- Holds a temperature sensor against the outside of a heated stainless chamber wall, and lets it be changed from the cool side.
- Sensor: 3 mm diameter; its sensing length is up to 100 mm and must lie on the wall.
- Datum: middle of the wall. The wall is flat to 203 mm from there and ends at 231 mm. A partition stands at 336 mm, and the sensor is pushed in through a hole in it.
- The chamber slides in past the partition, so nothing may reach it. The mouth should still be in view through the hole.
- Beside the pocket, a heater and a rib leave a lane 14 mm wide.
- Up to 290 °C, outside the vacuum.
- Each oven has two: 1,000 a year.

A plain tube does this job. Stainless 304, 6 mm outside with a 1 mm wall, has a 4 mm bore. The 3 mm sensor slides in with half a millimetre all round, and the tube welds to a wall of the same steel. In the 14 mm lane it leaves 8 mm free in all, so it can stand clear of the heater and read the wall.

It is 285 mm long. With its mouth 5 mm short of the partition, its inner end lies 46 mm from the wall's middle. That puts 157 mm of tube on flat wall, more than the 100 mm sensing length. The rest bridges the insulation.

The mouth is countersunk to 5 mm, so that a sensor pushed in blind finds the bore. Sawing and one countersink give it its shape. The inner end stays open, since there is no vacuum to hold.

The model, in OpenSCAD:

```openscad
// Sensor pocket. Welded along the bare wall, so that its sensor reads the wall. It leads through the wool to the partition, where its mouth is in view. z runs from its inner end, 46 mm from the wall's middle, to its mouth

$fn = 96;

pocket_d = 6;
pocket_wall = 1;
pocket_l = 285;
pocket_mouth = 5;

r = pocket_d / 2;
bore = pocket_d / 2 - pocket_wall;
mouth = pocket_mouth / 2;

// Profile of (r, z) about the z axis
rotate_extrude()
    polygon([
        [bore, 0],
        [r, 0],
        [r, pocket_l],
        [mouth, pocket_l],
        [bore, pocket_l - mouth + bore]
    ]);
```
